Valves and a circuit board for a robot's gripper live in an open sheet box on top of the arm, 206 by 292 mm outside and 116 mm high, which needs a removable cover against coolant mist. Heights count from the box's floor: M4 threads sit in both long sides at 80 mm, 100 mm to either side of the middle, and cable glands on one short side reach up to 52 mm. A foam strip 3 mm thick and 10 mm wide lies between the cover and the box's rim and should be squeezed to 2.2 mm. Fitters open it with the arm standing in its cell; the robots are built at 400 a year.

A shallow tray turned upside down over the box sheds coolant past the joint, which a flat plate would not. At 400 a year, laser-cut and folded sheet needs no tool of its own. It is 1.9 mm DC01, powder-coated.

Inside, the tray is 1 mm longer and wider than the box, so it drops on with 0.5 mm all round. The walls are 58 mm high. With the foam at 2.2 mm they end 62 mm above the box's floor, 10 mm clear of the glands.

Four 5 mm holes in the long walls meet the M4 threads. The screws enter from the side, so no hole opens upward into the box. The holes' play lets a fitter press the lid down on the foam before tightening.

All four walls fold up from one blank. The corners keep a 0.4 mm seam, which is filled with sealer before painting. At the folds, though, the blank's notches leave an opening of 5.9 by 3.9 mm in each corner of the top, which runs up to 10 mm down the end wall. Left open, it would bare the foam over the box's rim with nothing to squeeze it, so coolant could get in, and it is too wide for sealer. So all four are welded shut over a copper backing, from the top to 11 mm down, and ground flush, inside and out, before the rest of the seams is sealed. Cut edges are broken by 0.3 mm, for the fitter's hands.

The model, in CadQuery:

```python
"""Junction lid, drawn upside down: z = 0 is the outer face of its top, 120.1 mm above the box's floor, and z runs down from there."""

import cadquery as cq

BRUSHED = 0.3  # break of the cut edges of sheet that is too large to be tumbled
SHEET = 1.9
BEND_R = 2
BOX_W = 206
BOX_L = 292
BOX_H = 116
LID_H = 58

FOLD = BEND_R + SHEET


def mirrored(half):
    return half + [(-u, v) for u, v in reversed(half)]


def block(width, length, start, end):
    """A box centred on the Z axis, from one height to another."""
    return cq.Workplane("XY", origin=(0, 0, start)).box(width, length, end - start, centered=(True, True, False))


def channel(width, length, height):
    """Sheet bent up along both sides, running along Y."""
    outside = block(width, length, 0, height).edges("|Y and <Z").fillet(FOLD)
    inside = block(width - 2 * SHEET, length, SHEET, height + 1).edges("|Y and <Z").fillet(BEND_R)
    return outside.cut(inside)


def end_flap(width, neck, height):
    """The outline of a wall that folds up at the end of a channel, from its bend."""
    return mirrored([(neck / 2, FOLD), (neck / 2, FOLD + 1), (width / 2, FOLD + 1 + (width - neck) / 2), (width / 2, height)])


SEAM = 0.4  # at the corners of a tray, filled with seam sealer, which isn't drawn


def tray_neck(width):
    return width - 2 * FOLD - 4


GASKET_GAP = 2.2
LID_W, LID_L, LID_TOP, LID_SCREW_Z = BOX_W + 2 * SHEET + 1, BOX_L + 2 * SHEET + 1, BOX_H + GASKET_GAP + SHEET, 80
LID_HOLES = [(y, LID_TOP - LID_SCREW_Z) for y in (-100, 100)]
WELD_H = 11  # from the top to the end of the corners' welds, just past the notches


def corner_welds():
    """They fill the notches at the folds, and are ground flush with the sheet inside and out."""
    outside = block(LID_W, LID_L, 0, WELD_H).edges("<Z").fillet(FOLD)
    inside = block(LID_W - 2 * SHEET, LID_L - 2 * SHEET, SHEET, WELD_H).edges("<Z").fillet(BEND_R)
    return (
        outside.cut(inside)
        # leaves only the corners
        .cut(block(tray_neck(LID_W), 2 * LID_L, -1, WELD_H + 1))
        .cut(block(2 * LID_W, LID_L - 2 * FOLD, -1, WELD_H + 1))
    )


width = LID_W
length = LID_L
height = LID_H

neck = tray_neck(width)
piece = channel(width, length - 2 * FOLD, height).union(
    channel(length, neck, FOLD + 0.5).rotate((0, 0, 0), (0, 0, 1), 90)
)
for y in (length / 2, SHEET - length / 2):
    flap = cq.Workplane("XZ", origin=(0, y, 0)).polyline(end_flap(width - 1, neck, height)).close().extrude(SHEET)
    piece = piece.union(flap)
for x in (width / 2 - SHEET, -width / 2):
    outline = end_flap(length - 2 * (SHEET + SEAM), length - 2 * FOLD, height)
    flap = cq.Workplane("YZ", origin=(x, 0, 0)).polyline(outline).close().extrude(SHEET)
    piece = piece.union(flap)

# the long edges of the cut faces, not the short ones across the sheet
piece = (
    piece.edges()
    .filter(lambda e: e.BoundingBox().zmin > FOLD + 0.9 and e.Length() > SHEET + 0.1)
    .chamfer(BRUSHED)
)
piece = piece.union(corner_welds())
piece = piece.cut(cq.Workplane("YZ").pushPoints(LID_HOLES).circle(5 / 2).extrude(width, both=True))

result = piece
```
